Joins a lead screw's nut to the thing that it moves. One kiosk has two such drives, a cup lift and a shutter, with the same interfaces. Datum: the screw's axis and the top of the nut's flange.

- Nut: flange 22 mm, boss 10.2 mm pointing up, two M3 threads 8 mm either side of the axis, in line with the moved part.
- Moved part: a flat face 28 mm from the axis, parallel to it, with two M4 screws 20 mm apart, 37 mm above the datum.
- At each end of travel a 10 mm rubber buffer is struck, 17 mm to one side of the axis.
- On the shutter, an 8 mm inductive switch at each end of travel looks for the bracket, 30 mm to the other side.
- Force along the screw: 200 N at worst.
- Made in 400 a year, for indoor use.

One angle can do four jobs here: hold the nut, reach the moved face, strike the buffers and trip the switch. Steel gives an inductive switch its full range, so I fold it from 2 mm DC01.

The width follows from the switch. Its face reaches 30 + 4 = 34 mm from the axis, so the bracket is 68 mm wide and covers it fully. The same shelf meets the buffer at 17 mm.

The leg is 45 mm high with 4.5 mm holes. The nut's boss passes a 10.4 mm hole, and the shelf runs 16 mm past the axis, beyond the 11 mm of the flange.

The weakest section is across the M4 holes: 200 N x 27 mm / (59 x 2² / 6) = 137 MPa. That is just under the lowest yield to expect of DC01, about 140 MPa, so there is little to spare.

Blanks are laser-cut, folded, tumbled and zinc plated.

CAD program (FreeCAD, mm):

```python
"""Nut bracket."""

import math

import FreeCAD as App
import Part
from FreeCAD import Vector

X, Y, Z = Vector(1, 0, 0), Vector(0, 1, 0), Vector(0, 0, 1)
CLEAR = {2: 2.4, 3: 3.4, 4: 4.5, 5: 5.5, 6: 6.6, 8: 9, 10: 11}  # ISO 273 medium clearance holes


def both(v):
    return -v, v


def grid(us, vs):
    return [(u, v) for u in us for v in vs]


LEAD_NUT_BOLTS = grid([0], both(8))
BRACKET_T, BRACKET_W, BRACKET_REACH, BRACKET_H, BRACKET_BOLTS = 2, 68, 28, 45, grid(both(10), [37])
WAYS = {"x": X, "y": Y, "z": Z}


def across(axis, u, v, at=0):
    """A point on the plane square to an axis. Its two coordinates are the other axes, in the order x, y, z."""
    return {"x": Vector(at, u, v), "y": Vector(u, at, v), "z": Vector(u, v, at)}[axis]


def holes(axis, points, d, start, end):
    return [Part.makeCylinder(d / 2, end - start, across(axis, u, v, start), WAYS[axis]) for u, v in points]


O = [(0, 0)]


def strip(reach, height, end, t, at):
    """Section of bent sheet, square to x. The inside radius of the bend is t."""
    r_in, r_out = t, 2 * t
    cy, cz = -reach + r_out, r_out  # centre of the bend
    c45 = math.cos(math.radians(45))

    def p(y, z):
        return across("x", y, z, at)

    edges = [
        Part.LineSegment(p(-reach, height), p(-reach, cz)),
        Part.Arc(p(-reach, cz), p(cy - r_out * c45, cz - r_out * c45), p(cy, 0)),
        Part.LineSegment(p(cy, 0), p(end, 0)),
        Part.LineSegment(p(end, 0), p(end, t)),
        Part.LineSegment(p(end, t), p(cy, t)),
        Part.Arc(p(cy, t), p(cy - r_in * c45, cz - r_in * c45), p(t - reach, cz)),
        Part.LineSegment(p(t - reach, cz), p(t - reach, height)),
        Part.LineSegment(p(t - reach, height), p(-reach, height)),
    ]
    return Part.Face(Part.Wire([e.toShape() for e in edges]))


bracket = strip(BRACKET_REACH, BRACKET_H, 16, BRACKET_T, -BRACKET_W / 2).extrude(X * BRACKET_W)
bracket = bracket.cut(
    holes("y", BRACKET_BOLTS, CLEAR[4], -BRACKET_REACH, BRACKET_T - BRACKET_REACH)
    + holes("z", O, 10.4, 0, BRACKET_T)
    + holes("z", LEAD_NUT_BOLTS, 3.2, 0, BRACKET_T)
)

result = bracket
Part.show(result)
```
